Under each foot of a small soccer robot, a stiff plate must pass the ground's force into four sensors. The league allows 118 cm² a foot. The two feet stand 85 mm apart at their middles and must keep 5 mm between them. With x to the rear from the ankle, the sensors stand on the plate at (-62, ±30) and (52, ±30). They are 12 mm across and need full support, and each surrounds an M3 post that is fixed in this plate. The foot's upper plate lies 2.5 mm higher. Its screw ends project 2 mm into that gap, on a 22 mm circle about the origin, and must never touch. Nor may two nuts, 6.3 mm across, that hang 1.5 mm into the gap at (-62, ±14). A landing can put 250 N on the toe edge. A rubber pad is glued underneath. The robot walks on indoor turf; we build ten feet a year.

I use nearly all the area that the rule allows: 140 x 80 mm, or 112 cm², from x -74 to 66. It is a flat laser-cut plate of 2 mm 6061-T6, left bare. Four 4.2 mm holes take self-clinching standoffs as the posts.

The screw ends above would clear a plain plate by only 0.5 mm, and a bump would close that. A 28 mm square opening under them removes the contact.

Two windows in the rear half, 36 x 20 mm, save weight. They end at y ±23, and the sensors begin at ±24, so each sensor is fully supported. The toe edge is the hard case: 250 N acts 12 mm ahead of the front sensors. There the holes leave about 53 mm of width, so the stress is 250 x 12 / (53 x 2² / 6) = 85 MPa, under the sheet's yield of 276.

But the load must also cross to the front sensors, which stand 60 mm apart, and ahead of a second pair of windows in front only a 10 mm strip would join them. Spread evenly along the edge, 250 N would give this strip 188 MPa. On a bump at the middle of the toe it would give 250 x 60 / 4 / (10 x 2² / 6) = 563 MPa, twice the yield. It would also lift the strip by some 1.7 mm below the two nuts, which have only 1 mm of air. So the front half has no windows. Some 30 mm of depth shares the load, and the bump gives 188 MPa. That depth is an estimate, and 5052, which yields at 193, would have no margin left for it. So the sheet is 6061-T6, which takes steel clinch standoffs too; there 21 mm of depth would do, at 268 MPa. The plate still lifts by some 0.6 mm below the nuts, so two 9 mm holes at (-62, ±14) keep them clear. Beside these holes 21 of the 30 mm remain, and the stress is 125 x 16 / (21 x 2² / 6) = 143 MPa. The rear windows do leave a 10 mm strip at the heel, for which no landing load is given; a bump at its middle may press with 120 N.

CAD program (CadQuery, mm):

```python
"""Sole plate."""

import cadquery as cq

MX64_HORN = 28                          # a leg servo's horn, as the side of the square opening
T = 2                                   # sheet thickness; 6061-T6, as 5052 has no margin at the toe
CLINCH_HOLE = 4.2
TOE, HEEL, FOOT_W = -74, 66, 80
CELLS = [(x, s * 30) for x in (-62, 52) for s in (-1, 1)]
TOE_NUTS, NUT_HOLE = [(CELLS[0][0], s * 14) for s in (-1, 1)], 9        # nuts under the foot's upper plate, and the holes that clear them


def foot_blank(toe):
    y = FOOT_W / 2
    return (
        cq.Workplane("XY")
        .polyline([(toe, -y), (HEEL - 4, -y), (HEEL, -y + 6), (HEEL, y - 6), (HEEL - 4, y), (toe, y)])
        .close()
        .extrude(T)
        .edges("|Z and (not <X)").fillet(3)
        .edges("|Z and <X").fillet(1)
    )


def windows(points, length, width):
    return cq.Workplane("XY").pushPoints(points).rect(length, width).extrude(T).edges("|Z").fillet(4)


plate = (
    foot_blank(TOE)
    .faces(">Z").workplane(origin=(0, 0, T))
    .pushPoints(CELLS).hole(CLINCH_HOLE)
    .pushPoints(TOE_NUTS).hole(NUT_HOLE)
    .cut(windows([(0, 0)], MX64_HORN, MX64_HORN))           # the screw ends above can't touch the sole
    .cut(windows([(38, -13), (38, 13)], 36, 20))            # lightening windows; none in front, where the toe's load crosses to the sensors
)

result = plate
```
